A lift shaft enters a vacuum chamber through a welded bellows, which closes as the shaft rises. This part steadies the shaft at the top and keeps the squeezed bellows from bowing sideways onto it. Heights are from the ledge that it sits on.

- Seat in the steel flange: 28 mm across, above a ledge with a 26 mm bore. A retaining ring closes it at +7 mm.
- Shaft: 20 mm, ground, 165 mm of stroke at 50 mm/s. It may stand 0.35 mm off centre (estimate) and should touch only when pushed aside.
- Bellows: 26 mm inside, hung from -1.5 mm, 68.5 mm long when the shaft is up.
- The bellows' foot rises to -68 mm, where its carriage meets bumpers that may give another 2.5 mm.
- The space inside the bellows is pumped out through this part.
- 1e-6 mbar, up to 100 °C, no lubricant, and as little wear dust as possible.
- Quantity: 200 a year.

Two jobs meet here: a bearing that is seldom touched, and a guide for the folds. One PEEK turning does both. PEEK runs dry on a ground shaft, gives off little gas and stands 100 °C.

The head is 28.08 mm across, a press fit in its seat. Its bore is 21 mm over a land 5 mm long. That is 0.5 mm a side, of which the press fit takes about 0.04 mm, so the shaft still runs free when it stands 0.35 mm off centre.

Below the head hangs a tube, 25 mm outside and 22 inside, which fits within the folds with 0.5 mm a side. It ends at -64.5 mm. With the shaft up, only 5.5 mm of the bellows' 68.5 is then unguided. A tube down to -65.5 mm would guide 1 mm more, but leave the foot just the 2.5 mm that the bumpers may give, with nothing to spare. At 100 °C even that would be missed: such a tube is then 0.25 mm longer (65.5 mm x 80 K x 47e-6/K), and the foot can strike it. Ending 1 mm higher, the tube stays about 0.75 mm clear of the foot when it is hot and the bumpers have given all of their 2.5 mm. The tube's last 4 mm taper to 23.5 mm, to lead the folds on. Whether these rub off dust is to be tested.

Three grooves cut through the land add about 14 mm² to the 29 mm² gap round the shaft, for pumping. Seat, tube and bores are turned in one chucking, so they share an axis.

CAD program (FreeCAD, mm):

```python
"""Steady bush. The shaft runs clear in it, and leans on it only when it is pushed aside.
The closing folds gather on its tube, so that the free rest of the bellows is too short to buckle, and none touches the shaft."""

import math
import FreeCAD as App
import Part
from FreeCAD import Vector

UP = Vector(0, 0, 1)
LEAD_IN = 0.4
COVER_H = 340
COVER_Z = 30
COVER_TOP = COVER_Z + COVER_H
PLATE_T, BASE_Z = 16, 62
BASE_TOP = BASE_Z + PLATE_T
STROKE = 165
OVERRUN = 2
SQUASH = 2.5  # room for the bumpers to give, beyond the overrun
BUMPER_H = 10
CARRIAGE_Z = BASE_TOP + BUMPER_H + OVERRUN
NOSE_H = 15
PORT_Z = COVER_TOP + 0.5
FLOOR_T = 8  # the chamber's floor
HEAD_H = 14  # of the head on top of the shaft, not of the bush's
WELL_H = HEAD_H - FLOOR_T
STEADY_D, STEADY_L, STEADY_LAND, STEADY_SEAT, STEADY_PRESS, STEADY_PLAY, STEADY_VENT = 28, 7, 5, 10.5, 0.08, 1, (4, 5.5)
STEADY_Z = PORT_Z - WELL_H - STEADY_SEAT
BELLOWS_ID = 26
FOOT_H = 14
FOOT_Z = CARRIAGE_Z + NOSE_H
BELLOWS_Z = FOOT_Z + FOOT_H
LINER_D, LINER_BORE, LINER_NOSE_D, LINER_NOSE_L = BELLOWS_ID - 1, 22, 23.5, 4  # the steady bush's tube, inside the folds
LINER_GAP = 1  # from the tube to the foot on squeezed bumpers; at 100 C the tube's growth takes 0.25 of it
LINER_L = STEADY_Z - BELLOWS_Z - STROKE - OVERRUN - SQUASH - LINER_GAP
SHAFT_D = 20
VENT_RING = (3, SHAFT_D, 30)


def circle_of(pattern, z):
    count, across, start = pattern
    turns = [math.radians(start + 360 * k / count) for k in range(count)]
    return [Vector(across / 2 * math.cos(turn), across / 2 * math.sin(turn), z) for turn in turns]


def half_section(*points):
    """The section of a turned piece, from (diameter, z) pairs."""
    corners = [Vector(d / 2, 0, z) for d, z in points]
    return Part.Face(Part.makePolygon(corners + corners[:1]))


seat = STEADY_D + STEADY_PRESS
bore = SHAFT_D + STEADY_PLAY
section = half_section(
    (LINER_BORE, -LINER_L), (LINER_NOSE_D, -LINER_L), (LINER_D, LINER_NOSE_L - LINER_L), (LINER_D, 0), (seat - 2 * LEAD_IN, 0), (seat, LEAD_IN),
    (seat, STEADY_L - LEAD_IN), (seat - 2 * LEAD_IN, STEADY_L), (bore + 2 * LEAD_IN, STEADY_L), (bore, STEADY_L - LEAD_IN),
    (bore, STEADY_L - STEADY_LAND), (LINER_BORE, STEADY_L - STEADY_LAND))
# the section starts at a vent, so that the seam of the lead-in is cut away
bush = section.rotated(Vector(), UP, VENT_RING[2]).revolve(Vector(), UP, 360)

vent_d, vent_depth = STEADY_VENT
vents = [Part.makeCylinder(vent_d / 2, vent_depth, point) for point in circle_of(VENT_RING, STEADY_L - vent_depth)]
bush = bush.cut(vents).removeSplitter()  # the bellows is pumped through these grooves

result = bush
Part.show(result)
```
